- Front closure of a 32 mm air cylinder: guides and seals the 12 mm rod and locates the cylinder in its fixture. Datum: the housing's front face, depths inward.
- Fixture hole 22 mm, up to 4 mm in front of the datum.
- Housing seat 33 mm, narrowing at 20° to the axis from depth 7 mm. A circlip bears at depth 3.9 mm; squeezed for fitting, its lugs reach in to 11.1 mm radius.
- O-ring 30 × 1.5 mm; rod seal with wiper 12 × 18 × 4 mm; pressed bush 12 × 14 × 8 mm.
- With the rod in, its spanner flats run out 2.3 mm in front of the datum; the wiper must stay behind them.
- Rubber stop ring, 27/17 × 2 mm, with a foot undercut 30° over 0.8 mm; striking face at depth 12 mm.
- A 2.2 mm air hole enters the bore at depth 9 mm.
- 1.5 MPa proof, 1.2 kN outward with the piston against the stop ring. 12,000 yearly.

Everything here lies round the rod's axis, so the cover is turned from 6061-T6 bar. Flange, hub, bush seat and grooves are cut in one chucking, which keeps bush and seat in line. It is then anodised.

The boss stands 4 mm proud to enter the fixture. At a full 22 mm it would have no play in the 22 mm hole, and anodising adds 0.01 to 0.02 mm, so it might not go in. It is therefore turned to 21.95 mm, which leaves 0.03 to 0.04 mm of play once anodised. Behind the front face it necks to 21.5 mm, which clears the circlip's lugs by 0.35 mm.

A 2 mm wall in front of the seal groove puts the wiper 0.3 mm behind the run-out of the flats. The groove is closed, so the seal is folded in. The bush sits inboard of it, from depth 3 to 11 mm.

Behind the 3.7 mm flange the nose is only 29 mm across. That leaves a 1.5 mm air gallery under the port hole. The nose ends in a dovetailed hub, 17.3 mm at its neck and 18.2 mm at its rim, onto which the rubber ring snaps.

CAD program (build123d, mm):

```python
"""Rod cover. Front cover with the pilot boss; z = 0 is the face of the boss."""

import math
from build123d import *

EDGE_BREAK = 0.3
CORNER_RADIUS = 0.4  # at the foot of turned shoulders
ORING_SQUEEZE = 0.2
CIRCLIP_GROOVE_WIDTH = 1.3
CIRCLIP_EDGE = 2.6  # of body before the groove
SEAT = 33
SEAT_PLAY = 0.08  # of the flange in its seat, before anodising
SEAT_CONE_ANGLE = 20
SEAT_CONE_SLOPE = math.tan(math.radians(SEAT_CONE_ANGLE))
FLANGE = SEAT - SEAT_PLAY
FLANGE_THICKNESS = 3.7
FLANGE_CHAMFER = 0.2
FLANGE_CONE_LENGTH = 0.6
FLANGE_CONE_END = FLANGE - 2 * FLANGE_CONE_LENGTH * SEAT_CONE_SLOPE
FLANGE_DEPTH = CIRCLIP_EDGE + CIRCLIP_GROOVE_WIDTH
FLANGE_END = FLANGE_DEPTH + FLANGE_THICKNESS
ORING_CORD = 1.5
ORING_GLAND = ORING_CORD * (1 - ORING_SQUEEZE)
ORING_GROOVE = SEAT - 2 * ORING_GLAND
ORING_GROOVE_WIDTH = 1.85
ORING_LAND = 0.9  # between the groove and the flange's inner face
BUMPER_INSIDE = 17
BUMPER_SEAT = 1
BUMPER_GRIP = 0.3  # interference on its hub
DOVETAIL_ANGLE = 30
DOVETAIL_HEIGHT = 0.8
DOVETAIL_RADIUS = 0.2
DOVETAIL_BARB = DOVETAIL_HEIGHT * math.tan(math.radians(DOVETAIL_ANGLE))
HUB_NECK = BUMPER_INSIDE + BUMPER_GRIP
HUB = HUB_NECK + 2 * DOVETAIL_BARB
ROD = 12
BOSS_PLAY = 0.05  # in the fixture's 22 mm hole, before anodising
BOSS = 22 - BOSS_PLAY
BOSS_HEIGHT = 4
BOSS_CHAMFER = 0.6
BOSS_NECK = 21.5  # behind the front face, where the squeezed circlip's lugs pass
NOSE = 29  # leaves an air gallery under the front port
NOSE_DEPTH = 11
ROD_HOLE = 12.6
COVER_LENGTH = BOSS_HEIGHT + NOSE_DEPTH
ROD_SEAL_OUTSIDE = 18
ROD_SEAL_GROOVE_WIDTH = 4.15
ROD_SEAL_WALL = 2  # keeps the wiper behind the ramps of the flats
BUSH_OUTSIDE = 14
BUSH_LENGTH = 8
BUSH_SEAT_LEAD = (0.35, 1)  # across, along
FROM_BASE = (Align.CENTER, Align.CENTER, Align.MIN)


def rims(part, diameter, *heights):
    """The circular edges of one diameter at the given heights along z."""
    return [edge for edge in part.edges().filter_by(GeomType.CIRCLE)
            if math.isclose(2 * edge.radius, diameter, abs_tol=1e-3) and any(math.isclose(edge.arc_center.Z, z, abs_tol=1e-3) for z in heights)]


def ring_sketch(inside, outside, z):
    with BuildSketch(Plane.XY.offset(z)) as ring:
        Circle(outside / 2)
        Circle(inside / 2, mode=Mode.SUBTRACT)
    return ring.sketch


flange_start, flange_end = BOSS_HEIGHT + FLANGE_DEPTH, BOSS_HEIGHT + FLANGE_END
cone_start = flange_end - FLANGE_CONE_LENGTH
nose_end = COVER_LENGTH - BUMPER_SEAT
oring_groove = ring_sketch(ORING_GROOVE, SEAT, flange_end - ORING_LAND)
seal_groove = ring_sketch(ROD, ROD_SEAL_OUTSIDE, ROD_SEAL_WALL)
with BuildPart() as cover:
    for diameter, start, end in ((BOSS, 0, BOSS_HEIGHT), (BOSS_NECK, BOSS_HEIGHT, flange_start), (FLANGE, flange_start, cone_start), (NOSE, flange_end, nose_end)):
        with BuildSketch(Plane.XY.offset(start)):
            Circle(diameter / 2)
        extrude(amount=end - start)
    with Locations((0, 0, cone_start)):
        Cone(FLANGE / 2, FLANGE_CONE_END / 2, FLANGE_CONE_LENGTH, align=FROM_BASE)
    with BuildSketch(Plane.XZ):  # dovetailed hub for the bumper
        Polygon((0, nose_end), (HUB_NECK / 2, nose_end), (HUB / 2, nose_end + DOVETAIL_HEIGHT), (HUB / 2, COVER_LENGTH), (0, COVER_LENGTH), align=None)
    revolve(axis=Axis.Z)
    with Locations((0, 0, COVER_LENGTH)):
        CounterBoreHole(ROD_HOLE / 2, BUSH_OUTSIDE / 2, BUSH_LENGTH)
    with Locations((0, 0, COVER_LENGTH - BUSH_SEAT_LEAD[1])):
        Cone(BUSH_OUTSIDE / 2, BUSH_OUTSIDE / 2 + BUSH_SEAT_LEAD[0], BUSH_SEAT_LEAD[1], align=FROM_BASE, mode=Mode.SUBTRACT)
    extrude(oring_groove, amount=-ORING_GROOVE_WIDTH, mode=Mode.SUBTRACT)
    extrude(seal_groove, amount=ROD_SEAL_GROOVE_WIDTH, mode=Mode.SUBTRACT)
    chamfer(rims(cover, BOSS, 0), BOSS_CHAMFER)
    chamfer(rims(cover, FLANGE, flange_start), FLANGE_CHAMFER)
    chamfer(rims(cover, NOSE, nose_end) + rims(cover, ROD_HOLE, 0), EDGE_BREAK)
    fillet(rims(cover, NOSE, flange_end), CORNER_RADIUS)
    fillet(rims(cover, HUB_NECK, nose_end), DOVETAIL_RADIUS)

result = cover.part
```
